A robot's forearm needs the straight link between its elbow and its wrist fitting.

- Both neighbours end in spigots of 68.88 mm, 24 long, whose shoulders face each other 245 mm apart. The link is bonded over them.
- Each spigot has three reamed 3 mm dowel holes, 12 mm from its shoulder, at 75°, 180° and 285° about the axis. The dowels are 8 mm long. They must hold the link if the glue fails, and keep the two ends in line.
- The spigots' shoulders are 72 mm across. Beyond a seam 8 mm wide at each end the arm goes on at 76 mm across, and the link should be flush with that.
- A 2.7 mm bundle of wires passes inside.
- Peak bending moment: 204 N m at the elbow. The payload is 5 kg, 160 mm beyond the wrist end and up to 196.5 mm to the side of the link's axis; the link may add no more than 0.05 mm to its sag.
- Quantity: 500 a year.

Sag decides here, so the material goes to the outside: drawn 6061 tube, 76 mm across with a 68 mm bore. With 5 kg beyond its end, bending lowers the load by 49 × (405.5³ - 160.5³) / (3 × 69,000 × 588,000) ≈ 0.025 mm. With the load 196.5 mm to the side, twist adds 49 × 196.5² × 245 / (26,000 × 1,176,000) ≈ 0.015 mm. That makes 0.04 mm, within the 0.05 mm allowed.

Drawn tube needs no die, only turning and drilling at its ends. It is faced to 245 mm. Each end is bored to 69 mm for 25 mm, 1 mm deeper than the spigot, so that the tube seats on the shoulder and not on the spigot's end. The bore leaves 0.06 mm for glue all round and is chamfered 0.5 mm to keep the glue from being wiped off.

At these thinner ends the wall is 3.5 mm, and 204 N m gives 204,000 / 13,800 = 15 MPa before the holes' effect.

All six dowel holes are drilled in one jig, so both ends share one angle. They are 3.1 mm, 0.1 over the dowels, which are held by the reamed spigots.

CAD program (FreeCAD, mm):

```python
"""Forearm tube."""

import math
import FreeCAD as App
import Part
from FreeCAD import Vector

FOREARM = 376
WRIST_OFFSET = 102.5  # from the forearm's centre line to the second wrist joint's axis, and from the first wrist joint's axis to the third's
LEAD_IN = 0.5
BREAK = 0.3


def polar(radius, angle, z=0):
    return Vector(radius * math.cos(math.radians(angle)), radius * math.sin(math.radians(angle)), z)


class Small:
    neck = 76
    offset, edge, seam = WRIST_OFFSET, -44.5, 8
    rim = offset + edge - seam  # x of the branch's end


LINK_PIN = 3
LINK_PIN_ANGLES = (75, 180, 285)
FORE_TUBE, FORE_BORE, FORE_SEAT, FORE_SPIGOT = Small.neck, 68, 69, 24  # bore and spigots
FORE_PIN_Z = 12
ELBOW_END = 65
FORE_START = ELBOW_END + Small.seam
FORE_LENGTH = FOREARM - Small.rim - Small.seam - FORE_START


def pin_holes(bore, outside, *heights):
    """Cutters for the dowels of a link's ends: 0.1 wider in the tube than in the fitting."""
    radius = (LINK_PIN + 0.1) / 2
    length = (outside - bore) / 2 + 2 * LEAD_IN
    return [Part.makeCylinder(radius, length, polar(bore / 2 - LEAD_IN, angle, z), polar(1, angle))
            for z in heights for angle in LINK_PIN_ANGLES]


def forearm_tube_section():
    """Half the section of the tube, in the XZ plane."""
    deep = FORE_SPIGOT + 1
    outside, seat, bore = FORE_TUBE / 2, FORE_SEAT / 2, FORE_BORE / 2
    corners = [
        (seat, LEAD_IN), (seat + LEAD_IN, 0),
        (outside - BREAK, 0), (outside, BREAK),
        (outside, FORE_LENGTH - BREAK), (outside - BREAK, FORE_LENGTH),
        (seat + LEAD_IN, FORE_LENGTH), (seat, FORE_LENGTH - LEAD_IN),
        (seat, FORE_LENGTH - deep), (bore, FORE_LENGTH - deep - 0.5),
        (bore, deep + 0.5), (seat, deep),
    ]
    points = [Vector(x, 0, z) for x, z in corners]
    return Part.Face(Part.makePolygon(points + points[:1]))


tube = forearm_tube_section().revolve(Vector(0, 0, 0), Vector(0, 0, 1), 360)
result = tube.cut(pin_holes(FORE_SEAT, FORE_TUBE, FORE_PIN_Z, FORE_LENGTH - FORE_PIN_Z))
Part.show(result)
```
